A cover is needed to keep chips and splash off the screw and rails of a slide, 1,000 times a year. Heights are from the slide's underside, y from its centre and x from mid-length: the cover lies between two end-plate lips 366 mm apart and rests on plate seats that are flat at z = 66 out to y = ±17 and then slope to z = 58.4 at ±39.5, with an M3 thread at x = ±178. The carriage runs beneath it with its top at z = 62, its arms pass out sideways with their tops at z = 47 and rise again from y = ±43, and the user's load spans them at z = 70, under which the cover must draw out lengthwise once one end plate is off. Below the arms, the slide's side walls end at z = 40 with their outer faces 84 mm apart; a lipped ledge inside each wall keeps what comes in from the side off the rails.

The cover has to live in 4 mm between its seat and the load, and in a narrow gap beside the arms, over a third of a metre. A 2 mm extrusion in 6063-T6 holds that section straight. Folded sheet would need four long bends, and their spread would eat the side gap.

The crown lies at z = 68, 2 mm under the load. Shoulders slope down to skirts whose outer faces are 84 apart, 1 mm inside the arms. The skirts end at z = 48.5, which leaves 1.5 mm over the arms and still covers the opening from above.

The length is 365.2, so each end has 0.4 mm to its lip. Two countersunk M3 screws hold it, because a socket head, 3 mm high, would strike a load that overhangs the carriage.

CAD program (CadQuery, mm):

```python
"""Roof."""

import math
import cadquery as cq

LENGTH = 370
CLEAR = {3: 3.4, 4: 4.5, 5: 5.5}
PLATE_W = 85
HEIGHT = 68
PLATE_LIP = 2  # stands in front of the roof's end
CROWN_W, EAVES_Z = 38, 60
BODY_W = 84
SKIRT_Z = 48.5
ROOF_T = 2
ROOF_PLAY = 0.4  # between each end and the plate's lip
ROOF_L = LENGTH - 2 * (PLATE_LIP + ROOF_PLAY)
ROOF_SCREW, ROOF_SCREW_X = 3, 7
ROOF_SINK_D = 6.3
EDGE_R = 0.4  # least radius of the extrusion dies
SLOPE = math.atan2(HEIGHT - EAVES_Z, (PLATE_W - CROWN_W) / 2)


def both_sides(half):
    """A closed outline from its right half."""
    return half + [(-y, z, r) for y, z, r in reversed(half)]


def roof_line(y, under=0):
    """Height of the roof's shoulder at y, or of a face that lies so far under it."""
    return HEIGHT - (y - CROWN_W / 2) * math.tan(SLOPE) - under / math.cos(SLOPE)


def crown_edge(under, below):
    """Where such a face meets a flat that lies so far below the crown."""
    return CROWN_W / 2 + (below - under / math.cos(SLOPE)) / math.tan(SLOPE)


def roof_section():
    side, inside = BODY_W / 2, BODY_W / 2 - ROOF_T
    return both_sides([
        (crown_edge(ROOF_T, ROOF_T), HEIGHT - ROOF_T, 1), (inside, roof_line(inside, ROOF_T), EDGE_R), (inside, SKIRT_Z, EDGE_R),
        (side, SKIRT_Z, EDGE_R), (side, roof_line(side), 1), (CROWN_W / 2, HEIGHT, 3),
    ])


section = roof_section()
roof = (
    cq.Workplane("YZ")
    .workplane(offset=-ROOF_L / 2)
    .polyline([c[:2] for c in section])
    .close()
    .extrude(ROOF_L)
)
for radius in sorted({c[2] for c in section}):
    spots = [c[:2] for c in section if c[2] == radius]
    roof = (
        roof.edges("|X")
        .filter(lambda e: any(math.dist((e.Center().y, e.Center().z), s) < 1e-4 for s in spots))
        .fillet(radius)
    )

result = (
    roof.faces(">Z")
    .workplane(origin=(0, 0, HEIGHT))
    .rarray(LENGTH - 2 * ROOF_SCREW_X, 1, 2, 1)
    .cskHole(CLEAR[ROOF_SCREW], ROOF_SINK_D, 90)
)
```
